At the end of a cymbal stand's boom, a friction joint sets the cymbal's tilt. This half stays with the boom. The datum is the pivot axis and the middle plane of the plate pack.

- Boom: 12 mm steel, in the middle plane, its axis 22 mm beside the pivot. Its end is 37 mm from the pivot, with a knurl and a groove 3 mm wide and 0.6 mm deep. It must never turn or pull out.
- Pack: six 0.8 mm plates, 39 mm across. Three belong to this half; their tabs and two spacers, 4 mm in all, are held by an M4 x 12 screw at radius 26, 40 degrees from the boom's direction.
- The other half's 40 mm disc turns on the far side of the pack.
- Pivot bolt: M8 x 40 cup square bolt, with a 20 mm head and a square of up to 8.58 mm. It must not turn, and 29 mm must stand past the middle plane.
- Loads: 1,250 N clamping, 4.5 N m of tilt, 5.5 N m of boom roll.
- Sweat and damp; bright finish.
- 20,000 a year.

The boom must never work loose, so the body is zinc, die-cast straight onto it. The zinc fills the groove, which stops pulling, and the knurl, which stops turning. It grips 36 mm of the rod, with 2.5 to 2.9 mm of wall round most of it. Boom and body are then plated together.

The disc is 40 mm across and bears on the pack 2.4 mm from the middle plane. Its centre is hollowed, so it presses only outside a radius of about 12 mm, where friction has the longer arm.

A square cored hole keys the bolt. The head's seat is 11 mm from the middle plane, which leaves the 29 mm asked for on the nut's side.

The tab screw goes into a boss 8.6 mm deep, tapped M4. With 4 mm of plates and spacers under its head, the screw fills 8 mm of that. A recess 41 mm across gives the other disc 0.5 mm all round. A neck joins disc and socket, with a cored pocket.

CAD program (CadQuery, mm):

```python
"""Fixed tilter body."""

from math import cos, radians, sin, tan
import cadquery as cq

DRAFT = 1.5
CORE_DRAFT = 2
PLAY = 0.2
CUP_D = 20
SQUARE_MAX = 8.58
SHOE_PLAY = 0.6
BOOM_D, BOOM_LENGTH = 12, 460
BOOM_CHAMFER = 1
FIXED = (BOOM_D, 73, 37)
TILTER_R, TILTER_OFFSET, TILTER_BACK, TILTER_BOSS, TILTER_SOCKET_R, SOCKET_ROOT, NECK_H = 20, 22, 9, 11, 9, 24, 5
FIXED_NECK = [(-4, 14), (11, -1), (32, 15), (44, 16), (44, 27), (25, 28.5)]
PLATES = 6
PLATE_T = 0.8
TAB_W = 9
TAB_R = 26
TAB_ANGLE = 40
M4 = 4
ANCHOR_AT = 4
ANCHOR_W = 3
ANCHOR_DEPTH = 0.6
DISC_RELIEF_D, ROOT_POCKET = 22, (31, TILTER_OFFSET)


def polar(length, angle):
    return length * cos(radians(angle)), length * sin(radians(angle))


def slope(depth, angle):
    return depth * tan(radians(angle))


PACK = PLATES * PLATE_T / 2


def cored(z, at, d, depth, draft=CORE_DRAFT):
    """A drafted round hole, d across at its floor; its mouth lies at z and it runs upwards."""
    return cq.Workplane("XY", origin=(*at, z)).circle(d / 2 + slope(depth, draft)).extrude(depth, taper=draft)


def make_boom():
    """The boom, as it lies in the die of its tilter body."""
    r = BOOM_D / 2
    groove = ANCHOR_AT - ANCHOR_W / 2, ANCHOR_AT + ANCHOR_W / 2
    return (
        cq.Workplane("XY", origin=(FIXED[2], TILTER_OFFSET, 0))
        .polyline([
            (0, 0), (0, r - BOOM_CHAMFER), (BOOM_CHAMFER, r),
            (groove[0], r), (groove[0], r - ANCHOR_DEPTH), (groove[1], r - ANCHOR_DEPTH), (groove[1], r),
            (BOOM_LENGTH - BOOM_CHAMFER, r), (BOOM_LENGTH, r - BOOM_CHAMFER), (BOOM_LENGTH, 0),
        ])
        .close()
        .revolve(360, (0, 0, 0), (1, 0, 0))
    )


def tab_pocket():
    depth = TILTER_BOSS + PACK
    width = TAB_W + SHOE_PLAY + 2 * slope(depth, DRAFT)
    return (
        cq.Workplane("XY", origin=(*polar(TAB_R / 2, TAB_ANGLE), -TILTER_BOSS))
        .slot2D(TAB_R + width, width, TAB_ANGLE)
        .extrude(depth, taper=DRAFT)
    )


mouth, screw = FIXED[1], polar(TAB_R, TAB_ANGLE)

neck = cq.Sketch().polygon(FIXED_NECK + FIXED_NECK[:1]).vertices().fillet(4.5).reset()
neck_top = cq.Workplane("XY").placeSketch(neck).extrude(TILTER_BACK - 1, taper=2 * DRAFT)
neck_bottom = cq.Workplane("XY").placeSketch(neck).extrude(NECK_H, taper=2 * DRAFT).mirror("XY")
body = neck_top.union(neck_bottom).faces(">Z or <Z").edges().fillet(2)

disc = (
    cq.Workplane("XY", origin=(0, 0, PACK))
    .circle(TILTER_R)
    .extrude(TILTER_BACK - PACK, taper=2 * DRAFT)
    .faces(">Z").edges().fillet(2.5)
)
cup_seat = (
    cq.Workplane("XY", origin=(0, 0, TILTER_BACK))
    .circle(CUP_D / 2 + 3)
    .extrude(TILTER_BOSS - TILTER_BACK, taper=45)
)
body = body.union(disc).union(cup_seat)
body = body.union(cored(TILTER_BACK - 1, screw, 2 * M4, TILTER_BOSS - TILTER_BACK + 1, 15))  # boss for the tab screw

socket = (
    cq.Sketch()
    .polygon([(SOCKET_ROOT, 0), (mouth, 0), (mouth, TILTER_SOCKET_R - 0.5), (SOCKET_ROOT, TILTER_SOCKET_R), (SOCKET_ROOT, 0)])
    .vertices(">Y").fillet(TILTER_SOCKET_R - 1).reset()
    .vertices(">X and (not <Y)").fillet(1.5).reset()
)
body = body.union(
    cq.Workplane("XY", origin=(0, TILTER_OFFSET, 0)).placeSketch(socket).revolve(360, (0, 0, 0), (1, 0, 0))
)

body = body.cut(cored(-TILTER_BOSS, (0, 0), 2 * TILTER_R + 1, TILTER_BOSS + PACK))  # room for the plates and the other disc
body = body.cut(tab_pocket()).cut(make_boom())
body = body.cut(cored(PACK, (0, 0), DISC_RELIEF_D, 2, 30))  # the pack is squeezed at its rim

# takes the bolt's square
side = SQUARE_MAX + PLAY + 2 * slope(TILTER_BOSS - PACK, CORE_DRAFT)
body = body.cut(
    cq.Workplane("XY", origin=(0, 0, PACK)).rect(side, side).extrude(TILTER_BOSS - PACK, taper=CORE_DRAFT)
)
body = body.cut(cored(-TILTER_BOSS, ROOT_POCKET, 5.5, TILTER_BOSS + PACK + 1))  # cored out

# M4
body = body.cut(cq.Workplane("XY", origin=(*screw, PACK)).circle(M4 / 2).extrude(TILTER_BOSS - PACK))

result = body
```
